This is the smaller of two hands that clap when a cord is pulled. Datum: its hinge axis as z, x toward the fingertips, y toward the other hand.

It turns on a 3 × 58 mm pin, from z = -49 to 9, in a bracket 14 mm thick around z = -17 with a 6 mm eye radius. Open, its back rests on a 10 mm rubber foot at x = 20, y = -9.5, z = -17, and can strike it with 100 N. After 62° it meets the other hand's finger roots near (58, 20, -3), and lies parallel to them.

A 2 mm cord pulls with up to 20 N from the other palm, and its direction fans as the hand swings. A rubber band, 3.2 × 1.1 mm, pulls it open with 1 to 4 N at (68, -8, -33). Its other end lies on a cleat on the forearm, at (30, -104, 18) when the hand is open. Allow 10 N on the fingertips.

White, light, human-looking. Ten a year.

The fingers need no joints, since the whole hand closes. I print it as one hollow PA12 shell, 0.9 mm thick and left white, with fixed fingers. They lie flat, so the little finger lands on the other hand and the rest come close to it. A short spur curls from the ball of the thumb.

The pin is fixed in the hand and runs in the bracket. It stands on a shoulder, with a glue cup at the top, far from the running bore. The slot leaves 0.4 mm on each side of the bracket.

The cord is knotted behind the palm at x = 32, a long lever for a light pull, and leaves by a flared slot that follows its changing direction. A cross of ribs backs the place that strikes the rubber foot. The band's hook stands behind the middle knuckle, clear of the fingers.

Powder comes out through a 4 mm vent in each finger and a 9 × 36 mm hatch in the back.

CAD program (build123d, mm):

```python
"""White hand."""

import math
from typing import NamedTuple
from build123d import *

class Limb(NamedTuple):
    """A tapered eight-sided card tube: where it starts and ends, its half width there, and the radius of its folds."""

    start: float
    end: float
    half_start: float
    half_end: float
    fold: float

    def half(self, x):
        return self.half_start + (self.half_end - self.half_start) * (x - self.start) / (self.end - self.start)


ROOT_HEIGHT = 204  # of the arm's upper end above this hand's thumb; the arm's lengths and angles only aim the band's hook
UPPER_LENGTH, FORE_LENGTH = 225, 230
ARM_YAW, UPPER_SLOPE, ELBOW_BEND, HAND_LIFT, WHITE_OPEN = 15, 32, 37, 15, 107
TAPE = 0.5
WALL = 1
WHITE_WALL = 0.9
PLAY = 0.4
LEAD_IN = 0.5
OVER = 300  # a cut that goes through everything
CORD_D = 2
ELASTIC_WIDE, ELASTIC_THICK = 3.2, 1.1  # rubber band no. 35
FORE = Limb(32, 200, 36.5, 30.5, 26)
PATCH_LAYER = 2 * TAPE
PIN_LENGTH = 58
PIN_BOSS_D = 7
PIN_GLUE_HOLE = 3.3
PUSH_HOLE = 2
WHITE_PIN_Z = -20
GLUE_CUP_D, GLUE_CUP = 5, 2
BAR_THICK = 3
WHITE_PIN = (-4, -41)
BRACKET_Z = -17
BRACKET_THICK = 14
WHITE_SLOT = 7
BUMPER_X = 20
BUMPER_D = 10
PALM_FULLNESS, DIGIT_DEPTH, WRAP_PITCH, WRAP_RIDGE = 2.6, 10, 14, 0.2
EYE_D = 3
WHITE_PALM = [(-8, -1, 10, -42, 5), (-4, -6, 14, -51, 10), (6, -8, 15, -58, 12), (20, -9, 13, -62, 13), (36, -9, 13, -62, 13), (50, -8, 14, -60, 11), (60, 2, 14, -50, 2)]
WHITE_DIGITS = {
    "thumb": [(17, -1, -38, 12), (19, 0, -56, 17), (23, 5, -76, 13), (31, 15, -95, 8.5), (41, 28, -112, 5.5)],
    "index": [(8, 7, -46, 7), (26, 7, -48, 9.5), (48, 9, -51, 10.5), (64, 9, -52, 10.5), (78, 7, -53, 9.5), (91, 6, -53, 8)],
    "middle": [(12, 6, -30, 6), (28, 8, -31, 9), (48, 10, -32, 10.5), (60, 11, -33, 10.5), (80, 7.5, -34, 10), (101, 3, -34, 8.5)],
    "ring": [(12, 6, -12, 6), (28, 8, -13, 9), (44, 8.5, -14, 10), (60, 11.5, -15, 10.5), (80, 8, -15, 9.5), (100, 1, -13, 8)],
    "little": [(8, 7, 2, 6), (26, 8, 3, 8.5), (44, 8, 1, 9.5), (58, 11.5, -2, 10), (72, 8, 1, 9), (86, 2, 5, 7)],
}
WHITE_SPUR = [(12, 2, -49, 6), (7, 12, -50, 7), (1, 19, -49, 5.5), (-3, 26, -47, 4.5), (-7, 32, -44, 4)]  # the curl at the ball of the thumb
WHITE_EYE_X, WHITE_FACE, KNOT_Z, FAN_X, FAN_Z = 32, 17, -22, 27, (-23, -6)  # the cord fans from its knot toward the black palm's eye
BACK_SEAT, BACK_SEAT_X, BACK_SEAT_Z = 9.5, (14, 52), (-46, -2)
HATCH_X = 44
HATCH = (9, 36)
VENT_D = 4
KNUCKLE_HOOK, KNUCKLE_POST, BAND_HALF = (68, -8, -33), 22, 7  # the rubber band lies on a hook behind the middle knuckle, where it rubs on no finger
CLEAT_AT = 117
CLEAT_ANGLE = -16
CLEAT_HIGH = 5
CLEAT_THICK = 3
ROOT = Pos(0, 0, ROOT_HEIGHT)
UPPER_AT = ROOT * Rot(0, 0, -ARM_YAW) * Rot(0, UPPER_SLOPE, 0)
ELBOW_AT = UPPER_AT * Pos(UPPER_LENGTH, 0, 0)
FORE_AT = ELBOW_AT * Rot(0, -ELBOW_BEND, 0)
WRIST_AT = FORE_AT * Pos(FORE_LENGTH, 0, 0)
LIFT = Rot(0, -HAND_LIFT, 0)
HAND_AT = WRIST_AT * LIFT
WHITE_AT = HAND_AT * Pos(*WHITE_PIN, 0) * Rot(0, 0, -WHITE_OPEN)


def point(frame, *at):
    return (frame * Pos(*at)).position


def way(frame, *toward):
    return point(frame, *toward) - frame.position


def polar(radius, angle):
    return radius * math.cos(math.radians(angle)), radius * math.sin(math.radians(angle))


CLEAT_AT_FORE = Rot(-CLEAT_ANGLE, 0, 0) * Pos(CLEAT_AT, -FORE.half(CLEAT_AT) - PATCH_LAYER - 2 * TAPE, 0)
BAND_START = point(FORE_AT * CLEAT_AT_FORE, 0, -CLEAT_HIGH, 0)
BAND_SPAN = point(WHITE_AT, *KNUCKLE_HOOK) - BAND_START
RUBBER_BAND_AT = Plane(BAND_START, x_dir=BAND_SPAN, z_dir=BAND_SPAN.cross(way(FORE_AT * CLEAT_AT_FORE, 0, 0, 1))).location
BACK_PATCH_AT = Plane.XZ.offset(BACK_SEAT).location * Pos(HATCH_X, sum(BACK_SEAT_Z) / 2)


def palm(rows, wall=0):
    with BuildPart() as solid:
        for k, (x, y0, y1, z0, z1) in enumerate(rows):
            inward = wall * ((k == 0) - (k == len(rows) - 1))
            deep, high = (y1 - y0) / 2 - wall, (z1 - z0) / 2 - wall
            full = lambda v: math.copysign(abs(v) ** (2 / PALM_FULLNESS), v)
            with BuildSketch(Plane.YZ.offset(x + inward)):
                with BuildLine():
                    Spline([((y0 + y1) / 2 + deep * full(c), (z0 + z1) / 2 + high * full(s)) for c, s in (polar(1, 30 * i) for i in range(12))], periodic=True)
                make_face()
        loft()
    return solid.part


def digit(rows, wall=0, flat=(0, 1, 0)):
    """A finger with a round tip, ridged as if wound with tape, and flattened where it widens into the palm."""
    path = Edge.make_spline([r[:3] for r in rows])
    marks = [path.param_at_point(r[:3]) * path.length for r in rows]
    tip = rows[-1][3]

    def half_width(s):
        k = max(i for i in range(len(rows) - 1) if marks[i] <= s + 1e-6)
        return rows[k][3] + (rows[k + 1][3] - rows[k][3]) * (s - marks[k]) / (marks[k + 1] - marks[k])

    count, stations = round((path.length - tip) / (WRAP_PITCH / 3)), []
    for k in range(count + 1):
        s, grow = wall + (path.length - tip - wall) * k / count, WRAP_RIDGE * polar(1, 120 * (count - k))[0] - wall
        stations.append((s, half_width(s) + grow, min(0.95 * half_width(s), DIGIT_DEPTH) + grow))
    last, wide, deep = stations[-1]
    stations += [(last + (tip - wall) * rise, wide * left, deep * left) for left, rise in (polar(1, a) for a in (28, 54, 78))]
    with BuildPart() as solid:
        for s, wide, deep in stations:
            along = path % (s / path.length)
            with BuildSketch(Plane(path @ (s / path.length), x_dir=along.cross(Vector(flat)), z_dir=along)):
                Ellipse(wide, deep)
        loft()
    return solid.part


def vent(rows, side):
    """A hole into a digit's hollow near its tip, on the side that is turned away."""
    path = Edge.make_spline([r[:3] for r in rows])
    at, out = 1 - 1.5 * rows[-1][3] / path.length, Vector(0, side, 0)
    with BuildPart() as hole:
        with BuildSketch(Plane(path @ at, z_dir=out - (path % at) * out.dot(path % at))):
            Circle(VENT_D / 2)
        extrude(amount=DIGIT_DEPTH)
    return hole.part


def band_post(long):
    """A flat post with a head for the rubber band, which lies at z = 0."""
    top = Plane.XY.offset(ELASTIC_WIDE / 2 + PLAY)
    with BuildPart() as post:
        with BuildSketch(top):
            SlotOverall(2 * BAND_HALF, CLEAT_THICK, rotation=90)
        extrude(amount=-long)
        with BuildSketch(top):
            SlotOverall(2 * (BAND_HALF + ELASTIC_THICK), CLEAT_THICK + 2 * ELASTIC_THICK, rotation=90)
        extrude(amount=CLEAT_THICK / 2)
    return post.part


def cord_fan(grow):
    """The cord's way through the white palm: a hole under the knot, and a flared slot toward the black hand."""
    with BuildPart() as fan:
        for x, y, (low, high), flare in ((WHITE_EYE_X, -BACK_SEAT - WALL, (KNOT_Z - LEAD_IN / 4, KNOT_Z), 0), (FAN_X, WHITE_FACE - 2 * CORD_D, FAN_Z, 0), (FAN_X, WHITE_FACE + WALL, FAN_Z, 2 * WALL)):
            with BuildSketch(Plane.XZ.offset(-y)):
                with Locations((x, (low + high) / 2)):
                    SlotCenterToCenter(high - low, EYE_D + 2 * (flare + grow), rotation=90)
        loft(ruled=True)
    return fan.part


seat, pin_foot = Plane.XZ.offset(BACK_SEAT), Plane.XY.offset(WHITE_PIN_Z - PIN_LENGTH / 2)
slot, to_heel = BRACKET_THICK + 2 * PLAY, (Align.MAX, Align.MAX, Align.CENTER)
outside = {name: digit(rows) for name, rows in WHITE_DIGITS.items()}
inside = {name: digit(rows, WHITE_WALL) for name, rows in WHITE_DIGITS.items()}
with BuildPart() as room:  # a wall stays between fingers that touch
    add(inside["little"])
    add(outside["ring"], mode=Mode.SUBTRACT)
    add([inside["ring"], inside["index"]])
    add(outside["middle"], mode=Mode.SUBTRACT)
    add([inside["middle"], inside["thumb"]])
    add(palm(WHITE_PALM, WHITE_WALL))
    split(bisect_by=Plane.YZ.offset(WHITE_PALM[1][0] + WHITE_WALL))
    add(cord_fan(1.5 * WALL), mode=Mode.SUBTRACT)
    with Locations((WHITE_SLOT + WALL, WHITE_SLOT + WALL, BRACKET_Z)):
        Box(OVER, OVER, slot + 2 * WALL, align=to_heel, mode=Mode.SUBTRACT)
    with BuildSketch(seat):  # a cross backs the place that meets the bumper
        with Locations((BUMPER_X, BRACKET_Z)):
            Rectangle(BUMPER_D, 1.5 * WALL)
            Rectangle(1.5 * WALL, BUMPER_D)
    extrude(amount=-OVER, mode=Mode.SUBTRACT)
with BuildPart() as hand:
    add(palm(WHITE_PALM))
    for finger in outside.values():
        add(finger)
    add(digit(WHITE_SPUR, flat=(1, 0, 0)))
    with BuildSketch(seat):
        with Locations((sum(BACK_SEAT_X) / 2, sum(BACK_SEAT_Z) / 2)):
            RectangleRounded(BACK_SEAT_X[1] - BACK_SEAT_X[0], BACK_SEAT_Z[1] - BACK_SEAT_Z[0], BAR_THICK)
    extrude(amount=-BACK_SEAT / 2)
    add(band_post(KNUCKLE_POST).moved(WHITE_AT.inverse() * RUBBER_BAND_AT * Pos(BAND_SPAN.length, 0, 0)))
    add(room.part, mode=Mode.SUBTRACT)
    with BuildSketch(pin_foot.offset(-2 * WALL)):
        Circle(PIN_BOSS_D / 2)
    extrude(amount=PIN_LENGTH + 2 * WALL + GLUE_CUP / 2)
    with Locations((WHITE_SLOT, WHITE_SLOT, BRACKET_Z)):
        Box(OVER, OVER, slot, align=to_heel, mode=Mode.SUBTRACT)
    with BuildSketch(pin_foot):  # the pin goes in dry, stands on this shoulder, and is punched out from below
        Circle(PIN_GLUE_HOLE / 2)
    extrude(amount=OVER, mode=Mode.SUBTRACT)
    with BuildSketch(pin_foot):
        Circle(PUSH_HOLE / 2)
    extrude(amount=-BAND_HALF, mode=Mode.SUBTRACT)
    with BuildSketch(pin_foot.offset(PIN_LENGTH - GLUE_CUP)):  # a cup for the drop of glue at its top, far from the running bore
        Circle(GLUE_CUP_D / 2)
    extrude(amount=OVER, mode=Mode.SUBTRACT)
    add(cord_fan(0), mode=Mode.SUBTRACT)
    with BuildSketch(Plane(BACK_PATCH_AT)):
        SlotOverall(HATCH[1], HATCH[0], rotation=90)
    extrude(amount=-BACK_SEAT / 2, mode=Mode.SUBTRACT)
    add([vent(rows, -1) for rows in WHITE_DIGITS.values()], mode=Mode.SUBTRACT)

result = hand.part
```
